Each lever in a small gripper turns on one of these screws, which also pulls two aluminium walls together by a few hundredths of a millimetre to set a guide's play. Measured inwards from the floor of a counterbore 5 mm across and 1.8 mm deep: the front wall has a 3 mm hole and ends at 4.85 mm; the lever, 3.5 mm thick with a 3 mm bore, sits in the gap up to 8.55 mm; the back wall continues the 3 mm hole to 11.8 mm, then has an M2.5 thread to its outer face at 15.2 mm. Nothing may stand proud of either face. The lever loads the screw sideways with up to 236 N and rocks three times a second, greased. It is set from the front with a hand tool, at 0.15 N m at most. 6,000 a year.

A bearing pin and a clamping screw in one piece must be hard on the shank and true to its thread. It is turned from 420 stainless, and the shank is then induction hardened and ground to 2.98 mm.

The shank is 11.2 mm long, so it crosses the gap and bears on about 2.4 mm of the back wall. The lever is thus held on both sides: half of 236 N over 2.98 × 2.35 mm² is 17 MPa on the aluminium. The shank stops 0.6 mm short of the thread's start. It never bottoms there, and all the tightening goes into drawing the walls together. The rocking lever could work so lightly tightened a screw loose, so thread locker is wicked in from behind once the play is set.

A 1 mm relief, 1.9 mm across, ends the thread cleanly. The M2.5 end reaches 15.0 mm under the head, 0.2 mm inside the back face before the walls are drawn together. At 15.2 mm it would be flush only until then, and afterwards stand proud by the same few hundredths, which the brief forbids. The shorter screw still has 2.8 mm of thread. The head is 4.5 mm across and 1.8 mm high, flush in its counterbore, with a slot 0.8 mm wide and deep for a screwdriver.

The model, in build123d:

```python
"""Pivot screw. The head bears on z = 0, and the shank points down."""

from build123d import *

BREAK = 0.2  # broken edges and hole mouths
LEAD = 0.3  # lead-in of bores and shafts
M2_5 = (2.5, 0.45)
PIVOT_HEAD_D, PIVOT_HEAD_H = 4.5, 1.8
PIVOT_SLOT_W, PIVOT_SLOT_H = 0.8, 0.8
PIVOT_SHANK_D, PIVOT_SHANK_L, PIVOT_L = 2.98, 11.2, 15  # the shank bears on 2.4 of the back wall; the end stays inside its face when the walls are drawn together
PIVOT_RELIEF_D, RELIEF_W = 1.9, 1
UP = (Align.CENTER, Align.CENTER, Align.MIN)

head, shank, relief, thread = PIVOT_HEAD_D / 2, PIVOT_SHANK_D / 2, PIVOT_RELIEF_D / 2, M2_5[0] / 2
with BuildPart() as screw:
    with BuildSketch(Plane.XZ):
        Polygon((0, PIVOT_HEAD_H), (head - BREAK, PIVOT_HEAD_H), (head, PIVOT_HEAD_H - BREAK), (head, 0), (shank, 0), (shank, LEAD - PIVOT_SHANK_L),
                (shank - LEAD, -PIVOT_SHANK_L), (relief, -PIVOT_SHANK_L), (relief, -PIVOT_SHANK_L - RELIEF_W), (thread, -PIVOT_SHANK_L - RELIEF_W),
                (thread, LEAD - PIVOT_L), (thread - LEAD, -PIVOT_L), (0, -PIVOT_L), align=None)
    revolve(axis=Axis.Z)
    with Locations((0, 0, PIVOT_HEAD_H - PIVOT_SLOT_H)):
        Box(2 * PIVOT_HEAD_D, PIVOT_SLOT_W, PIVOT_SLOT_H, align=UP, mode=Mode.SUBTRACT)

result = screw.part
```
